At the wheel end of a rover's drive, this part holds the outer rings of a paired 40 x 52 x 7 mm bearing in place and carries a 42 x 52 x 4 mm shaft seal against dust and water. Counting outward from the end face of the 62 mm housing, the outer ring's face lies at -3.2 mm in a 52 mm bore, though the pair may be 0.5 mm narrower than nominal; the shaft is 44 mm across up to -0.2 mm and 42 mm beyond, and the housing has six M2.5 threads, 8 mm deep, on a 57 mm circle from 0°. The turning hub leaves a 63 mm bore from +2.8 mm to its floor at +10.8 mm, the wheel brings 150 N of side thrust with 41 N m of tilt, and four are needed a year.

The cap has to press on the bearing, not on the housing. Its spigot is 4 mm long where the ring lies 3.2 mm deep, so the flange stands 0.8 mm off, and 0.3 mm remains with the narrowest pair.

It is turned from 6061. The 51.96 mm spigot carries a groove 1.3 mm wide for a 1 mm O-ring, which the bore squeezes by a fifth. The 46.5 mm bore clears the shaft's shoulder by 1.25 mm all round.

Six M2.5 screws at 0.7 N m give about 0.7 / (0.2 x 0.0025) = 1.4 kN each, 8.4 kN in all. The wall under the O-ring is 1.95 mm, or 297 mm², so it sees 28 MPa plus bending.

The flange is 62 mm across and 6.5 mm thick: a 2.5 mm web, then the 4 mm seat for the seal. With 2.5 mm screw heads it ends 1 mm short of the hub's floor.

The part in CadQuery (millimetres):

```python
"""Seal cap. Clamps the output bearings' outer rings and holds the lip seal. Its six screws are tightened crosswise to 0.7 N m.

z points outward, and the housing's end face lies at z = 197.2.
"""

import cadquery as cq

CLEAR = {2.5: 2.7, 3: 3.4, 4: 4.5, 5: 5.5, 6: 6.6, 12: 12.4}
LEAD_IN = 0.4
TUBE_D = 62
CAP_Y = 198
CAP_END = 204.5
GLAND_W = 1.3
GLAND_H = 0.8
OUTPUT_BEARING = (40, 52, 7)
LIP_SEAL = (42, 52, 4)
CAP_GLAND = 195
OUTPUT_SHOULDER = 194
SEAL_Y = 200.5
CAP_BORE = 46.5

spigot_r = (OUTPUT_BEARING[1] - 0.04) / 2
gland_r = OUTPUT_BEARING[1] / 2 - GLAND_H
gland_end = CAP_GLAND + GLAND_W
flange_r = TUBE_D / 2
bore_r = CAP_BORE / 2
seal_r = LIP_SEAL[1] / 2

# (radius, z) points, with a lead-in on each outer corner
outside = [
    (spigot_r - LEAD_IN, OUTPUT_SHOULDER),
    (spigot_r, OUTPUT_SHOULDER + LEAD_IN),
    (spigot_r, CAP_GLAND - LEAD_IN),
    (spigot_r - LEAD_IN, CAP_GLAND),
    (gland_r, CAP_GLAND),
    (gland_r, gland_end),
    (spigot_r - LEAD_IN, gland_end),
    (spigot_r, gland_end + LEAD_IN),
    (spigot_r, CAP_Y),
    (flange_r - LEAD_IN, CAP_Y),
    (flange_r, CAP_Y + LEAD_IN),
    (flange_r, CAP_END - LEAD_IN),
    (flange_r - LEAD_IN, CAP_END),
]
inside = [
    (seal_r + LEAD_IN, CAP_END),
    (seal_r, CAP_END - LEAD_IN),
    (seal_r, SEAL_Y),
    (bore_r + LEAD_IN, SEAL_Y),
    (bore_r, SEAL_Y - LEAD_IN),
    (bore_r, OUTPUT_SHOULDER + LEAD_IN),
    (bore_r + LEAD_IN, OUTPUT_SHOULDER),
]

result = (
    cq.Workplane("XZ")
    .polyline(outside + inside)
    .close()
    .revolve(360, (0, 0, 0), (0, 1, 0))
    .faces(">Z")
    .workplane(origin=(0, 0, CAP_END))
    .polarArray(57 / 2, 0, 360, 6)
    .hole(CLEAR[2.5], CAP_END - CAP_Y)
)
```
